The carriage of a small linear axis needs its main part: it joins four wheels, a belt and the customer's tool. Datum: the carriage's centre at the part's underside, with x along the rail.

Wheel axes are at x ±30, y ±20. The wheels are 23.9 mm across. On the +y side they hang on M5 bolts through plain spacers, on the -y side on eccentric spacers that turn on 7.15 mm collars. They bear on the rail at y ±9.25.

A toothed belt, 5 mm wide and 2.4 mm thick, arrives at each end on y = 0. It must be anchored against 45 N. Stops on the +y side stand 422 mm apart, and the carriage must travel 332 mm between them.

Tools weigh up to 2 kg, centred up to 50 mm off in y, and use M5 screws on a 10 mm grid. The axis may be 150 mm wide. Yearly need: 300.

The stops leave at most 422 - 332 = 90 mm of length. I take 88 mm, so the plate reaches 2 mm beyond the wheels on that side, which end 41.95 mm from the centre, and meets a stop before they can. The 127 mm width gives tool holes out to y ±50.

A flat 3 mm plate of 6061-T6, laser-cut and anodised, does this at about 75 g. The weakest line is the hole row at y = -20, with 40 mm of width left. A 20 N tool 30 mm outside it and the rail's 65 N reaction 10.75 mm inside it give 1,300 / 60 = 22 MPa.

The wheel holes set the running, so those four are reamed and chamfered: 5.1 mm for the bolts and 7.2 mm for the collars. Most tool holes are 5.2 mm as cut and lie on the 10 mm grid, and ten on the -y side are 7.2 mm. Two 24 mm slots lie between the wheels.

Near each end, a 9.5 x 2.8 mm slot on the centre line lets the belt pass down and fold back round a 4.9 mm bar. Two more such slots lie at y ±20.

The part in CadQuery (millimetres):

```python
"""Gantry plate."""

import cadquery as cq

M5_CLOSE, M5_CUT = 5.1, 5.2  # drilled or reamed, and laser-cut
LEAD_IN = 0.3
WHEEL_X, WHEEL_Y = 30, 20
PLATE_T = 3
GANTRY_X, GANTRY_Y, GANTRY_CORNER = 88, 127, 3
GANTRY_ROWS = {0: (0, 10, 20), 10: (0, 20), 15: (15,), 20: (0, 10, 20, 30), 30: (0, 10, 20, 30), 40: (0, 20, 30), 50: (0, 20, 30)}
ECCENTRIC_HOLE = 7.2
TOOL_SLOT = (24, M5_CUT)
BELT_SLOT = (9.5, 2.8)
BELT_SLOT_X = 37.7


def gantry_holes():
    """(x, y, diameter). On the near side the three wheel columns take eccentric collars."""
    places = sorted({(i * x, j * y) for y, row in GANTRY_ROWS.items() for x in row for i in (1, -1) for j in (1, -1)})
    return [(x, y, ECCENTRIC_HOLE if y <= -WHEEL_Y and abs(x) in (0, WHEEL_X) else M5_CLOSE if (abs(x), y) == (WHEEL_X, WHEEL_Y) else M5_CUT)
            for x, y in places]


def wheel_holes():
    """(x, y, diameter, z of the mouth): the four reamed holes. Bolts enter from above, eccentric collars from below."""
    return [(x, y, d, PLATE_T if d == M5_CLOSE else 0) for x, y, d in gantry_holes() if (abs(x), abs(y)) == (WHEEL_X, WHEEL_Y)]


def gantry_slots():
    """(x, y, length, width), all across the rail."""
    tool = [(way * WHEEL_X, 0, *TOOL_SLOT) for way in (-1, 1)]
    return tool + [(way * BELT_SLOT_X, y, *BELT_SLOT) for way in (-1, 1) for y in (-WHEEL_Y, 0, WHEEL_Y)]


plate = (
    cq.Workplane("XY")
    .box(GANTRY_X, GANTRY_Y, PLATE_T, centered=(True, True, False))
    .edges("|Z")
    .fillet(GANTRY_CORNER)
    .faces(">Z")
    .workplane(origin=(0, 0, PLATE_T))
)
for size in (M5_CLOSE, M5_CUT, ECCENTRIC_HOLE):
    plate = plate.pushPoints([(x, y) for x, y, d in gantry_holes() if d == size]).hole(size)
for x, y, length, width in gantry_slots():
    plate = plate.pushPoints([(x, y)]).slot2D(length, width, 90).cutThruAll()

mouths = [cq.Vector(x, y, z) for x, y, _, z in wheel_holes()]
plate = plate.edges("%CIRCLE").filter(lambda edge: edge.Center() in mouths).chamfer(LEAD_IN)

result = plate
```
